This pulley bolts to the back of a bandsaw's lower wheel, drives it at two speeds and serves as its brake drum.

All distances run back from the wheel hub's end face. The hub has a spigot of 98 mm, free over 5 mm, and four M8 threads on an 82 mm circle. A 38 mm axle passes through. The belt is an 8-rib PK. The motor's pulley, at 1,440 rpm, has steps of 106 mm at 13 mm and 63 mm at 43 mm; the wheel must turn at 734 and 378 rpm. A brake lining curved for a 238 mm drum presses from 59 to 75 mm.

Behind it, a frame channel begins at 77 mm, and a 60 mm holder on the axis at 73 mm. The motor gives 25 N·m. Needed: 500 a year, in wood dust.

The speeds fix the steps: 106 x 1,440 / 734 = 208 mm and 63 x 1,440 / 378 = 240 mm. One iron casting carries both and the drum. It is sand-cast, because a hollow 240 mm part turned from solid would be mostly chips.

The inside is open to the rear and widens that way, so the pattern draws. It leaves about 8 mm under the small step's grooves and 9 mm in the drum. The web is 10 mm thick and grows to a 13 mm pad under the screws.

A 4 mm deep register fits over the hub's spigot and centres the pulley. Register and grooves are turned in one chucking, so they run true to each other. At low speed the torque is 25 x 240 / 63 = 95 N·m, or 580 N at each screw. The drum ends at 75 mm, 2 mm clear of the channel, and the holder enters the hollow.

CAD program (build123d, mm):

```python
"""Wheel pulley. From the wheel's hub, +z to the rear; the last step is the brake drum."""

from math import acos, cos, radians, sin, tan
from build123d import *

BLADE_Y = 55
HUB_L = 64
HUB_SPIGOT = (98, 4)
CAST_STOCK = 3
RIB_PITCH = 3.56
RIBS = 8
GROOVE_H = 4.1
GROOVE_DEPTH = 3
GROOVE_ANGLE = 40
WHEEL_STEPS = (208, 240)
STEP_Y = (100, 130)
STEP_HALF = (STEP_Y[1] - STEP_Y[0]) / 2
PULLEY_Y, PULLEY_PCD, PULLEY_PAD, DRUM_D, DRUM_END = BLADE_Y + HUB_L / 2, 82, 13, 238, 162
ADD = Mode.ADD
CUT = Mode.SUBTRACT
RIGHT = (1, 0, 0)
BACK = (0, 1, 0)
UP = (0, 0, 1)
ALONG = {"x": RIGHT, "y": BACK, "z": UP}
CLEAR = {3: 3.4, 4: 4.5, 5: 5.5, 6: 6.6, 8: 9, 10: 11, 12: 13.5}


def polar(r, angle, centre=(0, 0)):
    return centre[0] + r * cos(radians(angle)), centre[1] + r * sin(radians(angle))


def circle_of(d, count, start=45, centre=(0, 0)):
    return [polar(d / 2, start + 360 * k / count, centre) for k in range(count)]


def across(axis, at):
    return {"x": Plane.YZ.offset(at), "y": Plane.XZ.offset(-at), "z": Plane.XY.offset(at)}[axis]


def outline(points):
    """A face through corners (u, v), rounded corners (u, v, radius) and middles of arcs (u, v, "arc")."""
    path = []
    for before, point, after in zip([points[-1], *points], points, [*points[1:], points[0]]):
        p, r = Vector(point[:2]), point[2] if len(point) > 2 else 0
        if r == "arc" or not r:
            path.append((p, bool(r)))
            continue
        a, b = (Vector(before[:2]) - p).normalized(), (Vector(after[:2]) - p).normalized()
        half = acos(a.dot(b)) / 2
        path += [(p + a * (r / tan(half)), False), (p + (a + b).normalized() * (r / sin(half) - r), True), (p + b * (r / tan(half)), False)]
    edges = []
    for (p, middle), (q, arc), (s, _) in zip(path, path[1:] + path[:1], path[2:] + path[:2]):
        if arc:
            edges.append(Edge.make_three_point_arc(p, q, s))
        elif not middle and (q - p).length > 1e-6:
            edges.append(Edge.make_line(p, q))
    face = Face(Wire(edges))
    return face if face.normal_at().Z > 0 else -face


def boss(axis, places, d, span, mode=ADD):
    with BuildSketch(across(axis, min(span))) as sketch:
        with Locations(*places):
            Circle(d / 2)
    extrude(sketch.sketch, amount=abs(span[1] - span[0]), dir=ALONG[axis], mode=mode)


def drill(axis, places, d, span):
    boss(axis, places, d, span, CUT)


def turned(profile, mode=ADD):
    """Revolves a half section (radius, z) about z."""
    with BuildSketch(Plane.XZ) as sketch:
        add(outline(profile))
    revolve(sketch.sketch, Axis.Z, mode=mode)


def ribbed(r, middle, depth=GROOVE_DEPTH):
    """The PK flanks along a step of radius r."""
    top, foot = [h * tan(radians(GROOVE_ANGLE / 2)) for h in (GROOVE_H, GROOVE_H - depth)]
    return [p for z in rib_places(middle) for p in ((r, z - top), (r - depth, z - foot), (r - depth, z + foot), (r, z + top))]


def rib_places(middle):
    return [middle + (k - (RIBS - 1) / 2) * RIB_PITCH for k in range(RIBS)]


def wheel_pulley_inside(pad):
    """As cast, from the drum's mouth to the middle hole; the screws' pad ends at z = pad."""
    end, drum, step = DRUM_END - PULLEY_Y + CAST_STOCK, DRUM_D / 2 - 10, WHEEL_STEPS[0] / 2 - 11
    return [(drum + 1, end), (drum - 1, 38, 5), (step + 1, 38, 5), (step, 6, 6), (60.5, 6, 4), (53 + (16 - pad) * 0.75, pad), (30, pad)]


(r0, r1), (z0, z1) = [d / 2 for d in WHEEL_STEPS], [y - PULLEY_Y for y in STEP_Y]
step, end, register, lip = (z0 + z1) / 2, DRUM_END - PULLEY_Y, HUB_SPIGOT[0] / 2, -HUB_SPIGOT[1]
with BuildPart() as pulley:
    turned([(30, 0), (register, 0), (register, lip + 0.5), (register + 0.5, lip), (r0 - 1, lip), (r0, lip + 1), *ribbed(r0, z0), (r0, step), (r1, step), *ribbed(r1, z1), (r1, z1 + STEP_HALF),
            (DRUM_D / 2, z1 + STEP_HALF + 1), (DRUM_D / 2, end - 0.5), (DRUM_D / 2 - 0.5, end), (30, end)])
    turned([*wheel_pulley_inside(PULLEY_PAD), (30, end + CAST_STOCK)], CUT)
    drill("z", circle_of(PULLEY_PCD, 4), CLEAR[8], (0, PULLEY_PAD))

result = pulley.part
```
